Between a robot's tool hub and the frame of its crate gripper we need the piece that joins the two.

Origin: the tool axis. Above is the hub, a ring of 198 mm outside diameter. It takes six M10 screws from below, on radius 80 from 30°, and has two 10 mm dowel holes at x = ±80, 13 deep. Below are two aluminium profiles along y, 45 wide, centred at x = ±200, each with M8 threads at y = ±70. Two further beams stand beside the piece, with inner faces at y = ±105.

An oil drain lies on the axis above; keep at least 80 mm open there. In a brake stop either profile may pull down with 2 kN. It works in a dry bakery. Make 300 a year.

All neighbours are flat and parallel, so a flat plate joins them: 15 mm 6061-T6, laser-cut, with the precise holes drilled and reamed in a jig, then anodised.

It is 448 x 204 mm. That covers both profiles and clears the side beams by 3 mm each. A 116 mm hole in the middle keeps the oil drain open. Two 70 mm holes lie at x = ±140.

The plate bends most at the two hub screws next to a profile, 69 mm out, where 182 mm of width remains: 2,000 N x 131 mm / (182 x 15² / 6) = 38 MPa. The dowel holes are reamed 10 mm deep and stay blind, so the dowels can't drop through. The six M10 screws pass 11 mm holes and the four M8 pass 9 mm holes.

CAD program (build123d, mm):

```python
"""Gripper plate."""

import math
from collections import namedtuple
from build123d import *

def polar(radius, angle, centre=(0, 0)):
    return centre[0] + radius * math.cos(math.radians(angle)), centre[1] + radius * math.sin(math.radians(angle))


def circle_of(radius, count, first=0, centre=(0, 0)):
    return [polar(radius, first + 360 * k / count, centre) for k in range(count)]


UP = (0, 0, 1)
CLEARANCE = {3: 3.4, 4: 4.5, 5: 5.5, 6: 6.6, 8: 9, 10: 11, 12: 13.5, 16: 17.5, 20: 22, 24: 26}
DRILL_POINT, HSS_POINT, REAM_STOCK = 140, 118, 0.5
Seat = namedtuple("Seat", "at way d depth core lead", defaults=(0, 0))  # round recess; core: what is open before; lead: chamfer of a fit
Drilled = namedtuple("Drilled", "at way d depth tap thread pitch", defaults=(0, 0, 0))


class Gland(Seat):
    """A seal's seat: its lead-in lies 30 degrees to the axis."""


class Reamed(Drilled):
    """A dowel's hole, H7."""


def passing(at, way, size, depth):
    """A clearance hole through 'depth' of metal."""
    return Drilled(at, way, CLEARANCE[size], depth + 1)


def spun(profile, at=(0, 0, 0), way=UP):
    """A (radius, height) profile revolved about 'way'."""
    section = Face(Wire.make_polygon([(r, 0, z) for r, z in profile]))
    return Solid.revolve(section, 360, Axis.Z).moved(Plane(at, z_dir=way).location)


def lead_depth(seat):
    return seat.lead / math.tan(math.radians(30 if isinstance(seat, Gland) else 45))


def cutter(cut):
    r = cut.d / 2
    if isinstance(cut, Seat):
        mouth = [(r + cut.lead, 0), (r, -lead_depth(cut))] if cut.lead else [(r, 0)]
        return spun([(0, 0), *mouth, (r, -cut.depth), (0, -cut.depth)], cut.at, cut.way)
    if isinstance(cut, Reamed):
        drill = r - REAM_STOCK / 2
        return spun([(0, 1), (r, 1), (r, -cut.depth), (drill, -cut.depth), (0, -cut.depth - drill / math.tan(math.radians(HSS_POINT / 2)))], cut.at, cut.way)
    mouth = [(cut.tap / 2, 1), (cut.tap / 2, -cut.thread), (r, -cut.thread)] if cut.tap else [(r, 1)]
    point = r / math.tan(math.radians(DRILL_POINT / 2)) if cut.d <= 25 else 0
    return spun([(0, 1), *mouth, (r, -cut.depth), (0, -cut.depth - point)], cut.at, cut.way)


def machine(cuts):
    """Takes the seats, then the holes, out of the part that is being built."""
    for kind in (Seat, Drilled):
        if tools := [cutter(cut) for cut in cuts if isinstance(cut, kind)]:
            add(tools, mode=Mode.SUBTRACT)


def outline(corners, inset=0):
    """A polygon of (u, v, radius) corners, moved in by 'inset'; a radius that has no room is as large as fits."""
    count = len(corners)
    points = [Vector(u, v) for u, v, _ in corners]
    hand = math.copysign(1, sum(points[k - 1].cross(points[k]).Z for k in range(count)))
    ways = [(points[(k + 1) % count] - points[k]).normalized() for k in range(count)]
    turns = [math.atan2(ways[k - 1].cross(ways[k]).Z, ways[k - 1].dot(ways[k])) for k in range(count)]
    points = [p + Vector(0, 0, hand).cross(ways[k - 1] + ways[k]) * (inset / (1 + math.cos(turns[k]))) for k, p in enumerate(points)]
    wanted = [max(c[2] - inset * math.copysign(1, t * hand), 2) * math.tan(abs(t) / 2) for c, t in zip(corners, turns)]
    arcs = []
    for k, p in enumerate(points):
        sides = [(0.98 * (points[n] - p).length, wanted[n]) for n in (k - 1, (k + 1) % count)]
        run = min(wanted[k], *(room - min(other, room / 2) for room, other in sides))
        arcs.append(Edge.make_tangent_arc(p - ways[k - 1] * run, ways[k - 1], p + ways[k] * run))
    return Wire([edge for k, arc in enumerate(arcs) for edge in (arc, Edge.make_line(arc @ 1, arcs[(k + 1) % count] @ 0))])


def oblong(u0, u1, v0, v1, radius):
    return [(u0, v0, radius), (u1, v0, radius), (u1, v1, radius), (u0, v1, radius)]


TOOL_SCREWS = circle_of(80, 6, 30)
GRIPPER_PLATE_T = 15
CROSS_X = (-360, -200, 200, 360)
PLATE_FIXINGS = [(x, y) for x in CROSS_X[1:3] for y in (-70, 70)]
HUB_DOWELS = circle_of(80, 2)
GRIPPER_PLATE_JIG = [*[passing((*p, GRIPPER_PLATE_T), UP, 8, GRIPPER_PLATE_T) for p in PLATE_FIXINGS], *[Reamed((*p, GRIPPER_PLATE_T), UP, 10, 10) for p in HUB_DOWELS]]
corners = oblong(-224, 224, -102, 102, 10)
thickness = GRIPPER_PLATE_T
holes = [(116, [(0, 0)]), (70, circle_of(140, 2)), (CLEARANCE[10], TOOL_SCREWS)]
cuts = GRIPPER_PLATE_JIG

with BuildPart() as plate:
    with BuildSketch():
        add(Face(outline(corners)))
        for d, places in holes:
            with Locations(*places):
                Circle(d / 2, mode=Mode.SUBTRACT)
    extrude(amount=thickness, dir=UP)
    machine(cuts)

result = plate.part
```
